A robot vacuum's brush roller lifts out downward for cleaning. Its free end needs a bearing holder that comes out with it. Datum: the roller's axis and the holder's inner face, outward positive.

1. The brush chamber is a half round of radius 21 mm above the axis. Below, its sides run almost straight down, opening by 0.6° each.
2. A removable guard closes the chamber 13.5 mm below the axis. A lug on the guard stands at +6.4 mm.
3. A bronze bush, 6 mm outside and 4 mm long, takes the roller's 3 mm pin, which reaches to +6.0 mm. The roller's end flange is at −0.5 mm.
4. The bush carries up to 8 N at 1,200 rpm.
5. The holder must not turn, and it should block stray air past the roller's end.
6. Supply 50,000 a year.

The chamber can locate the part by itself, so no screw is needed. A 2 mm plate copies the chamber's section with a gap of 0.2 mm. The round top centres the roller, the straight sides stop the plate turning, and the narrow gap limits leakage. The guard holds it up from below.

A boss 10 mm across stands behind the plate and ends at 6.2 mm, which leaves 0.2 mm to the guard's lug, so the cap cannot drift outward. The bush is pressed into a 5.95 mm seat, 4 mm deep. Behind it a 4 mm hole gives the pin's end room.

ABS is enough, because 8 N on a 6 × 4 mm seat is only 0.3 MPa. The part is moulded with a plain open-and-shut tool, with 2 mm walls in the plate and round the bush.

The model, in build123d:

```python
"""Bearing cap. Fills the chamber's section and carries the roller's bush."""

import math
from build123d import *

DRAFT, WALL = 0.6, 2.0
Y_ROLLER = -10
Z_ROLLER = 19.5
R_CHAMBER = 21
Z_DECK_LIP = 6
CUT = Mode.SUBTRACT


def disc(at, d):
    return Face(Wire.make_circle(d / 2, Plane((*at, 0))))


def discs(places, d):
    return [disc(at, d) for at in places]


def taper(height, draft=DRAFT):
    return height * math.tan(math.radians(draft))


def slab(sketch, z0, z1, draft=DRAFT, on=Plane.XY):
    """The sketch at z0, carried to z1; its walls lean in by the draft on the way."""
    sketch = sketch.faces()[0]
    if not draft:
        return on.location * Pos(0, 0, z0) * Solid.extrude(sketch, (0, 0, z1 - z0))
    flip = Rot(180 if z1 < z0 else 0, 0, 0)
    face = (Face.make_rect(900, 900) & (flip * sketch)).faces()[0]  # on a plane that looks up
    solid = Solid.extrude_taper(face, (0, 0, abs(z1 - z0)), draft)
    assert solid.center().Z > 0 and solid.volume > 0
    return on.location * Pos(0, 0, z0) * flip * solid


def pad(sketches, z0, z1, draft=DRAFT, on=Plane.XY, mode=Mode.ADD):
    """Extrudes sketches from z0 to z1 with draft."""
    sketches = sketches if isinstance(sketches, list) else [sketches]
    add([slab(s, z0, z1, draft, on) for s in sketches], mode=mode)


def pocket(sketches, z0, z1, draft=DRAFT, on=Plane.XY):
    """Cuts sketches from their mouth at z0 to z1 with draft."""
    pad(sketches, z0, z1, draft, on, CUT)


def holes(places, d, z0, z1, on=Plane.XY):
    pocket(discs(places, d), z0, z1, 0, on)


O = (0, 0)


def trough(r, z_foot, lean=DRAFT):
    """Section of the roller's chamber: a half round on two leaning skirts."""
    foot = r + taper(Z_ROLLER - z_foot, lean)
    a, b = (Y_ROLLER + r, Z_ROLLER), (Y_ROLLER - r, Z_ROLLER)
    return Face(Wire([Edge.make_line((Y_ROLLER + foot, z_foot), a), Edge.make_three_point_arc(a, (Y_ROLLER, Z_ROLLER + r), b),
                      Edge.make_line(b, (Y_ROLLER - foot, z_foot)), Edge.make_line((Y_ROLLER - foot, z_foot), (Y_ROLLER + foot, z_foot))]))


with BuildPart() as part:
    pad(Pos(-Y_ROLLER, -Z_ROLLER) * trough(R_CHAMBER - 0.2, Z_DECK_LIP + 0.05), 0, WALL, 0)
    pad(disc(O, 10), WALL, 6.2)
    holes([O], 5.95, 0, 4)
    holes([O], 4, 4, 6.2)

result = part.part
```
